This tub keeps a pool cleaner's two drive motors, battery and electronics dry at 3 m depth (0.3 bar). Datum: robot centre on the pool floor; y along the drive shafts, z up, mm.

- Cover: joint at z 120, screws at (±49.6, ±26/±78/±130) and (±30, ±151.2), sealed by a 3 mm cord.
- Each end: 12 mm shaft at x 0, z 44, in 24 × 6 bearings starting at |y| 125 and 151.7, a 24 mm bore circlip at 157.7, and 24 × 5 seals from 159 to 169. Belt pull is 250 N at |y| 179.
- Side plate: 31.2 mm hole round each shaft, |y| 156 to 158.5.
- Motors: Ø36 on the shaft axes. Steel plates, 73.2 wide, at |y| 107 to 109 take 3 N m and must float.
- Battery cradle: rests at z 63.5, screws at (±29, ±98).
- Chassis: screws from below at (±28, ±127), face at z 19.
- 20,000 a year.

The joint and the shaft openings decide this piece. I mould it in PC-ABS, tougher than plain ABS. The walls are 3.5 mm: over the 97 mm height, 0.3 bar gives 0.5 × 0.03 × (97/3.5)² = 12 MPa.

The rim's groove is 2.3 mm deep, which squeezes the cord by 23%. Cover screws stand 52 mm apart along the sides, with a rib under each, to keep the flange flat.

Bearings and seals share one bore a side. Moulding draft of 0.5° over its 45.5 mm depth would change the diameter by 0.8 mm, so it is moulded undersize, then bored to 23.98 and grooved for the circlip. Inside, each boss runs on over a pedestal, hollow from below to avoid thick plastic.

Grooves locate the motor plates. Floor and cradle take their torque: 3 N m over 73 mm is 41 N. All screw holes are blind, so none can leak.

The part in build123d (millimetres):

```python
"""Motor box."""

import math
from build123d import *

BOTH = (1, -1)
DRAFT = 1.0
FINE = 0.6  # draft of ribs and deep boxes
LEAST = 0.5  # least draft, for some ribs and for the bore as moulded
BOSS_D = 7.5
PILOT_D = 2.7
DRIVE_Z = 44
BOX_WALL = 3.5
BOX_X, BOX_Y, BOX_R = 38, 141, 9  # inside, at the rim
BOX_Z = 19
BOX_RIM = 120
GROOVE_OUT = 4.4
CORD_GROOVE = (3.9, 2.3)
FLANGE_OUT, FLANGE_T = 9, 4
SIDE_SCREWS = [(s * 49.6, 52 * (k - 2.5)) for s in BOTH for k in range(6)]
END_SCREW = (30, 151.2)
BOX_SCREWS = SIDE_SCREWS + [(i * END_SCREW[0], j * END_SCREW[1]) for i in BOTH for j in BOTH]
BOX_FOOT = (28, 127)
POST, POST_Z = (29, 98), 63.5  # under the battery cradle
SEAL_BOSS_D, SEAL_BOSS_Y0, SEAL_BOSS_Y1 = 31, 122.6, 170.5
BEARING_D, BEARING_W, BEARING_YS = 24, 6, (125, 151.7)  # two 6901
SEAT_D = BEARING_D - 0.02
CIRCLIP_Y, CIRCLIP_GROOVE = BEARING_YS[1] + BEARING_W, (25.2, 1.3)  # for DIN 472 size 24
MOUNT_Y = 107
MOUNT_T = 2
GEAR_D = 36
X, Y, Z = Vector(1, 0, 0), Vector(0, 1, 0), Vector(0, 0, 1)
CUT = Mode.SUBTRACT


def tan(degrees):
    return math.tan(math.radians(degrees))


def four(x, y):
    return [(i * x, j * y) for i in BOTH for j in BOTH]


def pin(at, d, length, draft=0.0, way=Z):
    """A boss or hole of diameter d at its foot, which narrows by the draft."""
    plane = Plane(at, z_dir=way)
    return Solid.make_cone(d / 2, d / 2 - length * tan(draft), length, plane) if draft else Solid.make_cylinder(d / 2, length, plane)


def pad(at, width, depth, length, draft=0.0, r=0.0, way=Z, across=X):
    """A rib, block or pocket, width along 'across', which narrows from its foot by the draft."""
    face = Face.make_rect(width, depth)
    face = Plane(at, x_dir=across, z_dir=way) * (face.fillet_2d(r, face.vertices()) if r else face)
    return Solid.extrude_taper(face, way * length, draft) if draft else Solid.extrude(face, way * length)


def prism(points, y0, y1):
    """An outline in x and z, drawn out from y0 to y1."""
    return Solid.extrude(Face(Wire.make_polygon([(x, y0, z) for x, z in points])), Y * (y1 - y0))


def ring_out(z, out, length, draft=0.0, way=Z):
    """The box's plan, 'out' beyond the inside of its rim."""
    return pad((0, 0, z), 2 * (BOX_X + out), 2 * (BOX_Y + out), length, draft, BOX_R + out, way)


def box_flange(z, way):
    return [ring_out(z, FLANGE_OUT, FLANGE_T, DRAFT, way)] + [pin((*p, z), BOSS_D + 1, FLANGE_T, DRAFT, way) for p in BOX_SCREWS]


bored = True

floor, (groove_w, groove_depth) = BOX_Z + BOX_WALL, CORD_GROOVE
with BuildPart() as tub:
    add([ring_out(BOX_RIM, BOX_WALL, BOX_RIM - BOX_Z, FINE, -Z)])
    fillet(tub.edges().group_by(Axis.Z)[0], 4)
    add(box_flange(BOX_RIM, -Z) + [pin((*p, BOX_RIM), BOSS_D + 0.2, 13, DRAFT, -Z) for p in BOX_SCREWS])
    add([prism([(math.copysign(u, x), v) for u, v in ((39, BOX_RIM - 1), (47, BOX_RIM - 1), (46.8, BOX_RIM - 13), (40, 45), (39, 45))], y - 2, y + 2)
         & pad((x, y, BOX_RIM), 30, 2.8, BOX_RIM - 45, LEAST, way=-Z) for x, y in SIDE_SCREWS])
    add([pad((*p, BOX_RIM), 2.6, 7, 12.5, FINE, way=-Z) for p in four(END_SCREW[0], END_SCREW[1] - 5.5)])
    add([pin((0, s * (BOX_Y + 1), DRIVE_Z), SEAL_BOSS_D + 0.2, SEAL_BOSS_Y1 - BOX_Y - 1, FINE, s * Y) for s in BOTH])  # bosses for the drive shafts
    add(ring_out(BOX_RIM, 0, BOX_RIM - floor, FINE, -Z), mode=CUT)
    add(ring_out(BOX_RIM, GROOVE_OUT + groove_w / 2, groove_depth, way=-Z) - ring_out(BOX_RIM, GROOVE_OUT - groove_w / 2, groove_depth, way=-Z), mode=CUT)
    for i, j in four(1, 1):
        # posts for the cradle, blind bosses for the chassis, grooves for the motor mounts
        add([pin((i * POST[0], j * POST[1], floor), BOSS_D + 1, POST_Z - floor, FINE),
             pad((i * (POST[0] + 5.5), j * POST[1], floor), 8.4, 2.2, POST_Z - floor - 2, LEAST)])
        add(pin((i * BOX_FOOT[0], j * BOX_FOOT[1], floor), BOSS_D + 1.5, 11.5, DRAFT))
        add([pad((i * 34.5, j * (MOUNT_Y + MOUNT_T / 2 + k * (MOUNT_T / 2 + 1.15)), floor), 8, 2, 24, LEAST) for k in BOTH])
        add([pin((i * POST[0], j * POST[1], POST_Z), PILOT_D, 12, way=-Z), pin((i * BOX_FOOT[0], j * BOX_FOOT[1], BOX_Z), PILOT_D, 12)], mode=CUT)
        add(pin((i * POST[0], j * POST[1], BOX_Z), 5, POST_Z - BOX_Z - 14.5, FINE), mode=CUT)
    for s in BOTH:
        add(pad((0, s * 45, floor), 2 * BOX_X - 1, 2.4, 13, FINE) - pin((0, s * 40, DRIVE_Z), GEAR_D + 0.8, 10, way=s * Y))  # saddle for the motor
        # the boss runs on inside, on a pedestal that is hollow from below
        length = BOX_Y + 1.5 - SEAL_BOSS_Y0
        pedestal = pad((0, s * (SEAL_BOSS_Y0 + length / 2), floor), SEAL_BOSS_D + 0.8, length, DRIVE_Z + SEAL_BOSS_D / 2 - floor, FINE)
        add(pedestal.fillet(SEAL_BOSS_D / 2 - 0.3, pedestal.edges().group_by(Axis.Z)[-1].filter_by(Axis.Y)))
        hollow = pad((0, s * (SEAL_BOSS_Y0 + length / 2 + 0.4), BOX_Z), SEAL_BOSS_D - 4.4, length - 5, DRIVE_Z - BOX_Z, FINE)
        add(hollow - pin((0, s * SEAL_BOSS_Y0, DRIVE_Z), SEAL_BOSS_D - 1, length, way=s * Y), mode=CUT)
        mouth, depth = (0, s * SEAL_BOSS_Y1, DRIVE_Z), SEAL_BOSS_Y1 - BEARING_YS[0]
        add([pin(mouth, SEAT_D, depth, way=-s * Y) if bored else pin(mouth, SEAT_D - 0.6, depth, LEAST, -s * Y),
             pin(mouth, SEAT_D - 5, depth + 3, way=-s * Y), pin(mouth, SEAT_D + 0.7, 1.2, 30, -s * Y)], mode=CUT)
        if bored:
            add(pin((0, s * CIRCLIP_Y, DRIVE_Z), *CIRCLIP_GROOVE, way=s * Y), mode=CUT)
    add([pin((*p, BOX_RIM), PILOT_D, 11, way=-Z) for p in BOX_SCREWS], mode=CUT)

result = tub.part
```
